- Right half of a mast column's upper part. Two 60 mm wide tubes, welded together side by side, make a 120 mm square column; the mast has two columns, and both should use this part: 20 a year.
- Heights from the fold joint. The column folds rearward by 90 degrees about a pin at height 0, 40 mm behind its front face. The lower column has the same outline, mirrored below.
- Top: 1,750.
- Belt wheel's axle: 25 mm, crosswise, at 1,650, in the column's middle.
- M6 guard pillars on the outer side: at 1,720, 39 mm before and behind the middle; at 1,562 in the middle.
- M8 threads in the rear face, 40 mm from the column's middle: at 275, 335 and 537.
- Loads per column: 0.7 kN sideways at 1,230; about 7 kN down from the belt; up to 8 kN from the fold actuator, whose bracket is held by the M8 threads at 275 and 335.

Folding decides the lower end. Cut square, the column's rear edge would swing into the lower column. I mitre it at 45 degrees, from 0.25 mm above the joint at the front to 120.25 mm at the rear. With the lower column cut likewise, the two faces end up parallel when folded, 57 mm apart.

The tube is 60 x 120 x 8 in stainless 304, sawn. Two side by side have a section modulus of 122,000 mm³, so 0.7 kN at 1,230 mm gives 7 MPa. The fold actuator's 8 kN, at a lever of about 350 mm at most, bends the column fore and aft, where the modulus is 143,000 mm³: just under 20 MPa. Stiffness, not strength, asks for this section. The 8 mm wall takes M6 and M8 threads directly.

The axle's 25 mm hole runs through both walls and is reamed in line with the other tube's, after the two are welded. All threads are in every tube. On the other column this tube is the inner one and its pillar threads stay empty, which costs less than a second part.

The model, in build123d:

```python
"""Upper right tube.

z is the height above the floor, with the fold joint at 2900. x and y start from the tube's own middle, 30 to the right of the column's; y points forward.
"""

import math
from build123d import *

X, Y, Z = Vector(1, 0, 0), Vector(0, 1, 0), Vector(0, 0, 1)
HIGH = (Align.CENTER, Align.CENTER, Align.MAX)


def sin(degrees):
    return math.sin(math.radians(degrees))


def tan(degrees):
    return math.tan(math.radians(degrees))


def grid(us, vs):
    return [(u, v) for u in us for v in vs]


def at(point, way=Z, x=None):
    """A place whose z points along way."""
    return Plane(point, x_dir=x, z_dir=way).location


T19 = 19.05
T25 = 25.4
BASE_Z = 34
FLOOR = BASE_Z + T25
COLUMN = 120
COLUMN_WALL = 8
MAST_TOP = 4650
FOOT_TOP = FLOOR + T19
FOLD_Z = 2900
FOLD_GAP = 0.25
TUBE_HOLE = 40  # screws in a column's rear face, from its middle
BRACKET_Z = (1905, 3205)
BRACKET_BOLTS = grid((-TUBE_HOLE, TUBE_HOLE), (-30, 30))
TIE_BOLT_Z = (1135, 1185)
STRAP_Z = (900, 1800)
FLAG_Z = 3437
SHAFT_Z = 300
IDLER_Z = 4550
GUARD_PILLARS = [(-39, -70), (39, -70), (0, 88)]


def outline(*corners):
    """A face through corners (u, v), or (u, v, radius) where one is rounded."""
    points, runs = [Vector(c[0], c[1]) for c in corners], []
    for k, c in enumerate(corners):
        p, radius = points[k], c[2] if len(c) > 2 else 0
        back, ahead = (points[k - 1] - p).normalized(), (points[(k + 1) % len(points)] - p).normalized()
        half = back.get_angle(ahead) / 2
        runs.append((p + back * (radius / tan(half)), p + (back + ahead).normalized() * (radius / sin(half) - radius), p + ahead * (radius / tan(half))) if radius else (p,))
    edges = []
    for run, following in zip(runs, runs[1:] + runs[:1]):
        edges += [Edge.make_three_point_arc(*run)] if len(run) > 1 else []
        edges += [Edge.make_line(run[-1], following[0])] if (run[-1] - following[0]).length > 1e-6 else []
    face = Face(Wire(edges))
    return face if face.normal_at().Z > 0 else Face(Wire([e.reversed() for e in edges[::-1]]))


def hollow(width, height, wall):
    """The section of a rectangular tube."""
    with BuildSketch() as section:
        RectangleRounded(width, height, wall + 1)
        RectangleRounded(width - 2 * wall, height - 2 * wall, 1, mode=Mode.SUBTRACT)
    return section.sketch


def drill(places, d, depth):
    """Holes in the piece at hand, down from places."""
    with Locations(*places):
        Cylinder(d / 2, depth, align=HIGH, mode=Mode.SUBTRACT)


hand = 1
upper = True

way = 1 if upper else -1
mitre = [(COLUMN / 2 + 1, FOLD_Z + way * (FOLD_GAP - 1)), (-COLUMN / 2 - 1, FOLD_Z + way * (FOLD_GAP + COLUMN + 1))]
low, high = (FOLD_Z, MAST_TOP) if upper else (FOOT_TOP, FOLD_Z)
screw_z = [BRACKET_Z[upper] + v for u, v in BRACKET_BOLTS if u > 0] + ([FLAG_Z] if upper else list(STRAP_Z))
x = hand * (TUBE_HOLE - COLUMN / 4)
with BuildPart() as p:
    extrude(Plane.XY.offset(low) * hollow(COLUMN / 2, COLUMN, COLUMN_WALL), amount=high - low)
    extrude(Plane.YZ * outline(*mitre, (-COLUMN / 2 - 1, FOLD_Z - way * 5), (COLUMN / 2 + 1, FOLD_Z - way * 5)), amount=COLUMN, both=True, mode=Mode.SUBTRACT)
    drill([at((x, -COLUMN / 2, z), -Y) for z in screw_z], 8, COLUMN_WALL + 5)
    if upper:
        drill([at((COLUMN / 4, 0, IDLER_Z), X)], 25, COLUMN / 2)
        drill([at((hand * COLUMN / 4, u, IDLER_Z - v), X * hand) for u, v in GUARD_PILLARS], 6, COLUMN_WALL + 1)
    else:
        drill([at((x, -COLUMN / 2, z), -Y) for z in TIE_BOLT_Z], 8, COLUMN_WALL + 5)
        drill([at((hand * COLUMN / 4, u, SHAFT_Z + v), X * hand) for u, v in GUARD_PILLARS], 6, COLUMN_WALL + 1)
        drill([at((COLUMN / 4, 0, SHAFT_Z), X)], 44, COLUMN / 2)

result = p.part
```
